Two of these hold the ends of a bogie's pivot pin under a tracked vehicle, their inner faces 160 mm apart. From the pin's axis, the steel saddle they are welded to lies 27 mm above and is about 69 mm long at that place, an M12 bolt clamps each hanger to the pin's end, and a rubber lip seal 41 mm across rubs on the inner face. Each hanger sees up to 3.4 kN vertically and 1 kN sideways, in grit and water, and 2,400 are used a year.

The sideways load decides the thickness. 1 kN at 27 mm below the weld makes 27 N m; a root 54 mm wide and 6 mm thick has a section modulus of 324 mm³, so it bends at 83 MPa. Mild steel S235 is enough, and it welds easily to the saddle. The root leaves about 7 mm of saddle at each end for the weld.

Around the pin the plate is a 42 mm disc, which gives the whole seal lip a face to run on. The bolt hole is 13 mm, so the bolt can find the pin after welding. Through that hole 29 x 6 mm remains, and 3.4 kN gives only 20 MPa.

The piece is flat and symmetrical, so it has no left or right hand. It comes off the laser ready to weld and is powder coated with the frame.

The model, in CadQuery:

```python
"""Hanger."""

import math
import cadquery as cq

CLEAR = {3: 3.4, 4: 4.5, 5: 5.5, 6: 6.6, 8: 9, 10: 11, 12: 13}  # ISO 273
HANGER_DROP = 27


def polar(radius, angle):
    return radius * math.cos(math.radians(angle)), radius * math.sin(math.radians(angle))


result = (
    cq.Workplane("YZ")
    .polyline([polar(21, 195), polar(21, -15), (27, HANGER_DROP), (-27, HANGER_DROP)])
    .close()
    .extrude(3, both=True)
    .union(cq.Workplane("YZ").circle(21).extrude(3, both=True))
    .cut(cq.Workplane("YZ").circle(CLEAR[12] / 2).extrude(3, both=True))
)
```
